The high-voltage circuit of an ionizer bar is cast in resin inside this container, which then slides into the bar. Heights are from the bar's bottom edge; x from mid-length.

- Channel: side grooves 22 across, from 13 to 14.9; 19.6 clear between the shelves below them, 20 above. The bottom is round inside, radius 11 about height 13, with a rib up to 6.7.
- End stops at groove height, 198 apart.
- Contents: a board 192 x 15.6 x 1.6 with leads 1 mm out below and parts 15.5 high on top. Resin must rise 2 mm above them all; up to 20 kV.
- Two wire holders, plates 1.8 thick, cross at x = ±52. Their ears are 19.2 wide and lie from 28.4 to 29.9.
- Wires run above, from height 36. The cover's two legs end right over the container's side walls, at 30.5.
- 3,000 a year.

The shell is both mould and outer insulation for the resin, so it is an open trough in flame-retardant ABS with 1.0 to 1.3 mm walls. It is 197.5 mm long, which leaves 0.25 mm to each end stop, and 19.2 mm wide to pass the shelves.

Rails 1.4 mm thick and 21.6 mm across slide in the grooves and carry it. Its floor then lies at 6.9 mm, just above the rib. There the round channel is only 18.3 mm wide, so the lower edges are rounded to 2 mm; square ones would jam.

Three ribs lift the board 1.9 mm, so resin flows beneath and the leads clear the floor by 0.9 mm. The shell is 23 mm high. Filled to 22.5 mm, it covers the tallest part by 2.2 mm.

Notches in the rim, 2 mm wide and 1.5 mm deep, locate the wire holders until the resin sets. They do not seal by themselves: their floors are 21.5 mm up the shell, 1 mm below the resin's surface, and the ears leave 0.1 mm a side. Resin lost there could leave only 1.2 mm over the tallest part, where 2 mm is needed. So the holders go in first, and each of the four notches is then taped over from outside, up to the rim, before the shell is filled. The tape is polyester, 0.06 mm thick, and stays on: over the ears it makes 19.3 mm across, and the channel has 20 mm there. The mould parts on top of the rails, so no slide is needed.

CAD program (CadQuery, mm):

```python
"""Potting shell. Its rails slide in the housing's grooves; the notches in its rim take the wire holders.

z = 0 is the shell's underside, 6.9 above the bar's bottom edge.
"""

import cadquery as cq

DRAFT = 1
BORE_DRAFT = 0.5
SHELF_Z = 13
PAIR_PITCH = 276
POINT_PITCH = 62
PLATE_L = 16
PLATE_W = 21.6
COMB_T = 1.8
COMB_X = 52
NOTCH_H = 1.5
NOTCH_PLAY = 0.2
SHELL_Z = 6.9
SHELL_W = 19.2
SHELL_H = 23
SHELL_WALL = 1.3
SHELL_R = 2
RAIL_T, END_PLAY = 1.4, 0.25
SHELL_RIB, SHELL_RIB_H, SHELL_RIB_PITCH = (1, 10), 1.9, 80
SHELL_L = PAIR_PITCH - POINT_PITCH - PLATE_L - 2 * END_PLAY  # the 198 between the end stops, less the play
RAIL_TOP = SHELF_Z + RAIL_T - SHELL_Z


def level(z):
    return cq.Workplane("XY", origin=(0, 0, z))


def rounded_rect(length, width, radius):
    return cq.Sketch().rect(length, width).vertices().fillet(radius)


def shell_room():
    room = (
        level(SHELL_WALL)
        .placeSketch(rounded_rect(SHELL_L - 2 * SHELL_WALL, SHELL_W - 2 * SHELL_WALL, 1.5))
        .extrude(SHELL_H - SHELL_WALL, taper=-BORE_DRAFT)
        .faces("<Z")
        .edges()
        .fillet(SHELL_R - SHELL_WALL)
    )
    ribs = (  # ribs that carry the rectifier board
        level(SHELL_WALL)
        .rarray(SHELL_RIB_PITCH, 1, 3, 1)
        .rect(*SHELL_RIB)
        .extrude(SHELL_RIB_H, taper=DRAFT)
    )
    return room.cut(ribs)


waist = rounded_rect(SHELL_L, SHELL_W, 1.5 + SHELL_WALL)
shell = (
    level(RAIL_TOP)
    .placeSketch(waist)
    .extrude(-RAIL_TOP, taper=BORE_DRAFT)
    .faces("<Z")
    .edges()
    .fillet(SHELL_R)
)
upper = level(RAIL_TOP).placeSketch(waist).extrude(SHELL_H - RAIL_TOP, taper=BORE_DRAFT)
rails = (
    level(RAIL_TOP)
    .placeSketch(rounded_rect(SHELL_L - 4 * SHELL_R, PLATE_W, 1))
    .extrude(-RAIL_T, taper=DRAFT)
)
notches = (  # taped over from outside before filling, as the resin rises 1 above their floors
    level(SHELL_H - NOTCH_H)
    .rarray(2 * COMB_X, 1, 2, 1)
    .rect(COMB_T + NOTCH_PLAY, PLATE_W)
    .extrude(NOTCH_H, taper=-DRAFT)
)

result = shell.union(upper).union(rails).cut(shell_room()).cut(notches)
```
